A robot's swivel axis needs a stop that moves along before it holds, so that the robot can turn a full half turn each way. Design the sliding block, 200 a year. It runs on a flat shelf 368 mm long between end walls, in a groove 27 mm wide and 19 deep whose middle lies 463 mm from the swivel axis. A fixed keeper plate covers the groove 41 mm above the shelf, in to radius 452; nothing may stand more than 51 mm above the shelf. The robot's dog sweeps past with its tip at radius 386 and its underside 14 mm above the shelf. The shelf ends at radius 392; further in, bolt heads stand up to 2 mm below its level, and a grease nipple on the turning frame reaches out to radius 350.5. On each side the block carries a crush tube, 45 mm across and 104 long, centred at radius 418, and it must travel 58 mm each way before a tube meets its wall. In a runaway the dog folds up a tube, which holds with about 100 kN over 68 mm.

The dog pushes at about radius 370 and the tube holds at 418, so 100 kN also tries to turn the block with 4.8 kN m. A keel 96 mm long and 26 thick takes that in the groove. At a friction of 0.1 its ends drag with 12 kN, which the dog must push as well: that makes 112 kN at the dog, and 62 kN or more on each end of the keel.

The nose is 44 mm wide, which is what the shelf leaves after two tubes and two travels: 368 − 208 − 116. It stands 51 mm high and reaches in to radius 354, so the dog bears on 32 mm of it. Its weakest section is the root at radius 448, where the step for the keeper leaves 39 mm of height and the fillets give 47 of width. Dog and tube bend it with 112 × 0.078 − 100 × 0.030 = 5.7 kN m, and 5.7 kN m / (39 × 47² / 6) = 397 MPa. S355 this thick yields at 325, so the surface gives a little; the whole section gives way only at half as much again, 488 MPa. The block is renewed after a crash. The inner corners have a 6 mm radius.

The keel's top lies 2 mm under the keeper and its foot 1 mm off the groove's floor, so the nose alone rests on the shelf. The block is milled from sawn stock, half from above and half from below; S355 also welds well to the tubes.

The model, in CadQuery:

```python
"""Stop slide. z is the swivel axis, counted from the underside of the robot's foot, so the shelf lies at 264; the block is on the -x side."""

import cadquery as cq

BOX_TOP = 315
STOP_NOSE = -354
STOP_HALF = 22
SHELF = 264
STOP_TOP = BOX_TOP
KEEPER_SEAT = BOX_TOP - 10
KEEL_REAR, KEEL_FRONT, KEEL_HALF, KEEL_BOTTOM, KEEL_TOP = -476, -450, 48, 246, KEEPER_SEAT - 2
STEP_FRONT = KEEL_FRONT + 2  # the keeper's step runs on past the thin ends of the nose's fillets
SLIDE_RIM = [
    (STOP_NOSE, -STOP_HALF),
    (STOP_NOSE, STOP_HALF),
    (KEEL_FRONT, STOP_HALF),
    (KEEL_FRONT, KEEL_HALF),
    (KEEL_REAR, KEEL_HALF),
    (KEEL_REAR, -KEEL_HALF),
    (KEEL_FRONT, -KEEL_HALF),
    (KEEL_FRONT, -STOP_HALF),
]

inner_corners = cq.selectors.BoxSelector(
    (KEEL_FRONT - 1, -STOP_HALF - 1, KEEL_BOTTOM),
    (KEEL_FRONT + 1, STOP_HALF + 1, STOP_TOP),
)

part = (
    cq.Workplane("XY", origin=(0, 0, KEEL_BOTTOM))
    .polyline(SLIDE_RIM)
    .close()
    .extrude(STOP_TOP - KEEL_BOTTOM)
    .edges("|Z and (<X or >X or <Y or >Y)")
    .fillet(3)
    .edges(inner_corners)
    .fillet(6)
)

for x0, x1, z0, z1 in (
    (KEEL_FRONT, STOP_NOSE, KEEL_BOTTOM, SHELF),
    (KEEL_REAR, STEP_FRONT, KEEL_TOP, STOP_TOP),
):
    step = cq.Workplane("XY", origin=(x0, 0, z0)).box(
        x1 - x0, 2 * KEEL_HALF, z1 - z0, centered=(False, True, False)
    )
    part = part.cut(step)

result = part
```
